A technician changes a main filter in an air shower alone, at arm's length inside a wall. This part carries the filter's weight while it is pushed home and clamped.

- Datum: filter centre on the upright seat face; distances are down from it, or out toward the technician.
- The filter is 610 x 610 x 70 and weighs 3.5 kg. Its lower edge lies 305 down.
- Its gasket is 5 thick and is squeezed to 3.6 against the seat.
- The seat sheet is bare mild steel, 1.5 thick, and flat from the window's edge, 288 down, to 345 down. It must stay airtight at 1500 Pa; it is primed with this part in place.
- Clamp posts of 12.7 diameter stand out of the seat 295 to each side, 315 down.
- 400 a year; clean, dry air.

The filter has to be set down roughly and then slide into place, so the part is a shelf with a lead-in. Its top lies 305 below the filter's centre and reaches out 60, under most of the 70 mm depth. Beyond that, a 14 mm lip slopes down at 30° and catches a filter that arrives 7 mm low.

A 25 mm leg lies flat on the seat sheet for welding, with no hole through it that could leak. The ledge is 400 long, which leaves the clamp posts well clear at both ends.

It is laser-cut and folded from 1.52 mm DC01, the same kind of bare steel as the seat, so there is no zinc in the weld. The filter's 35 N at the shelf's edge gives 35 x 60 / (400 x 1.52² / 6) = 14 MPa.

CAD program (build123d, mm):

```python
"""Box ledge. The filter is set down on its flared lip, and slides home along the shelf.

x runs out from the seat face, y down and z along the ledge; the origin lies on the seat face, 305 below the filter's centre."""

import math
from build123d import *

SHEET = 1.52
LEDGE = (60, 25, 400)
FLARE = 14
FLARE_ANGLE = 30


def polar(radius, degrees, centre=(0, 0)):
    return centre[0] + radius * math.cos(math.radians(degrees)), centre[1] + radius * math.sin(math.radians(degrees))


def folded(points, t, radii=None):
    """Section of a folded sheet. The points lie on one face with the metal to their left; inside radii are t unless given."""
    near = [Vector(p) for p in points]
    normals = [Vector(a.Y - b.Y, b.X - a.X).normalized() for a, b in zip(near, near[1:])]
    corners = list(zip(normals, normals[1:]))
    far = [near[0] + normals[0] * t, *(p + (a + b) * (t / (1 + a.dot(b))) for p, (a, b) in zip(near[1:], corners)), near[-1] + normals[-1] * t]
    bends = [(r, a.cross(b).Z > 0) for r, (a, b) in zip(radii or [t] * len(corners), corners)]
    with BuildSketch() as section:
        with BuildLine():
            FilletPolyline(*near, radius=[r + t * left for r, left in bends])
            FilletPolyline(*far, radius=[r + t * (not left) for r, left in bends])
            Line(near[0], far[0])
            Line(near[-1], far[-1])
        make_face()
    face = section.face()
    return face if face.normal_at().Z > 0 else -face


def prism(plane, section, amount, both=False, mode=Mode.ADD):
    """Extrudes a section from a plane into the part being built."""
    extrude(plane * section, amount=amount, dir=plane.z_dir, both=both, mode=mode)


shelf, foot, run = LEDGE
with BuildPart() as ledge:
    prism(Plane.XY, folded([(0, foot), (0, 0), (shelf, 0), polar(FLARE, FLARE_ANGLE, (shelf, 0))], SHEET), run / 2, both=True)

result = ledge.part
```
